A micro servo's motor needs a pinion to drive the first wheel of its gear train. The motor's knurled shaft is 0.8 mm across and ends 2.9 mm above the motor's face, where a bush stands 0.8 mm high. The wheel has 26 teeth of module 0.2 with 25 degree flanks and a shift of -0.25, thinned by 0.05 module and by another 0.02 mm, its half of the backlash; its axis is 3.5 mm away and its teeth lie 1.85 to 2.6 mm above the same face.

The mesh should have 0.04 mm of backlash. The shaft runs at up to 18,000 rpm in grease and stalls at 0.6 mN m, and the pinion may not slip on it. Yearly need: 100,000.

A centre distance of 3.5 mm at module 0.2 makes 35 teeth in all, so the pinion gets nine. A shift of +0.25 matches the wheel's and thickens the roots. Stall puts at most 0.6 / 0.9 = 0.67 N on a tooth, before losses, so plain nylon is enough, and it runs quietly at motor speed. At this number it is injection moulded, with the gate on an end face.

The bore is 0.77 mm, which gives 0.03 mm of grip on the knurled shaft. Between bore and tooth roots 0.33 mm of nylon is left to hold that grip. A 0.1 mm chamfer at one end starts it on the shaft.

At 1.5 mm long it is twice as wide as the wheel's teeth. Pressed flush with the shaft's end, it covers 1.4 to 2.9 mm above the motor's face, so the wheel stays in mesh wherever it floats, and the bush is 0.6 mm clear.

The part in build123d (millimetres):

```python
"""Motor pinion. Nylon, pressed on the motor's knurled shaft. z = 0 is the end flush with the shaft's end; Z runs toward the motor, and the chamfered end faces it."""

import math
from build123d import *

LEAD_IN, FINE_LEAD_IN = 0.3, 0.1  # chamfers
MESHES = [(0.2, 9, 26, 0.25, -0.25, 0.05, 0.04),
          (0.2, 9, 33, 0.5, -0.25, 0.25, 0.03),
          (0.25, 8, 26, 0.55, -0.12, 0.25, 0.03),
          (0.3, 8, 20, 0.5, 0.04, 0.25, 0.02),
          (0.3, 8, 20, 0.2, 0.34, 0, 0.03)]
PRESSURE_ANGLE = 25  # for thick roots on few teeth
ADDENDUM, DEDENDUM = 0.95, 1.15  # in modules
PINION_LENGTH = 1.5
PINION_GRIP = 0.03
MOTOR_SHAFT_D = 0.8
ABOVE = (Align.CENTER, Align.CENTER, Align.MIN)


def polar(radius, degrees):
    return radius * math.cos(math.radians(degrees)), radius * math.sin(math.radians(degrees))


def mouth(d, lead=LEAD_IN, way=-1):
    """The lead-in of a hole that starts at the origin and runs along Z, down or up."""
    return Solid.make_cone(d / 2 + lead, d / 2, lead, Plane(origin=(0, 0, 0), z_dir=(0, 0, way)))


def gear_outline(module, teeth, shift, gain, backlash, first_tooth):
    """Involute teeth with full-round roots that run tangent into both flanks; one tooth points along the angle first_tooth."""
    pressure = math.radians(PRESSURE_ANGLE)
    pitch_r = module * teeth / 2
    base_r, tip_r, root_r = pitch_r * math.cos(pressure), pitch_r + module * (ADDENDUM + shift), pitch_r - module * (DEDENDUM - shift)
    thickness = module * (math.pi / 2 + 2 * shift * math.tan(pressure) + gain) - backlash / 2

    def half_angle(r):
        roll = math.acos(min(base_r / r, 1))
        return math.degrees(thickness / (2 * pitch_r) + math.tan(pressure) - pressure - math.tan(roll) + roll)

    def half_gap(r):
        return math.pi / teeth - math.radians(half_angle(r))

    # The root's round meets the flank where this is radial, under the base circle, or else on the involute
    centre_r = root_r / (1 - math.sin(half_gap(base_r)))
    round_r = centre_r * math.cos(half_gap(base_r))
    if round_r > base_r:
        for _ in range(20):
            centre_r = root_r + base_r * half_gap(centre_r)
        round_r = math.hypot(base_r, math.sqrt(centre_r ** 2 - base_r ** 2) - (centre_r - root_r))
    foot_r, step = max(base_r, round_r), 360 / teeth
    radii, foot_angle = [foot_r, (foot_r + tip_r) / 2, tip_r], half_angle(foot_r)
    with BuildSketch() as outline:
        with BuildLine():
            for middle in (first_tooth + k * step for k in range(teeth)):
                for side in (-1, 1):
                    ThreePointArc(*[polar(r, middle + side * half_angle(r)) for r in radii])
                    if round_r < foot_r:
                        Line(*[polar(r, middle + side * foot_angle) for r in (round_r, foot_r)])
                ThreePointArc(*[polar(tip_r, middle + side * half_angle(tip_r)) for side in (-1, 0, 1)])
                ThreePointArc(polar(round_r, middle + foot_angle), polar(root_r, middle + step / 2), polar(round_r, middle + step - foot_angle))
        make_face()
    return outline.sketch


def pinion_outline(mesh, toward):
    module, teeth, _, shift, _, gain, backlash = MESHES[mesh]
    return gear_outline(module, teeth, shift, gain, backlash, toward)


with BuildPart() as pinion:
    extrude(pinion_outline(0, 0), amount=PINION_LENGTH, dir=(0, 0, 1))
    Cylinder((MOTOR_SHAFT_D - PINION_GRIP) / 2, PINION_LENGTH, align=ABOVE, mode=Mode.SUBTRACT)
    with Locations((0, 0, PINION_LENGTH)):
        add(mouth(MOTOR_SHAFT_D - PINION_GRIP, FINE_LEAD_IN), mode=Mode.SUBTRACT)

result = pinion.part
```
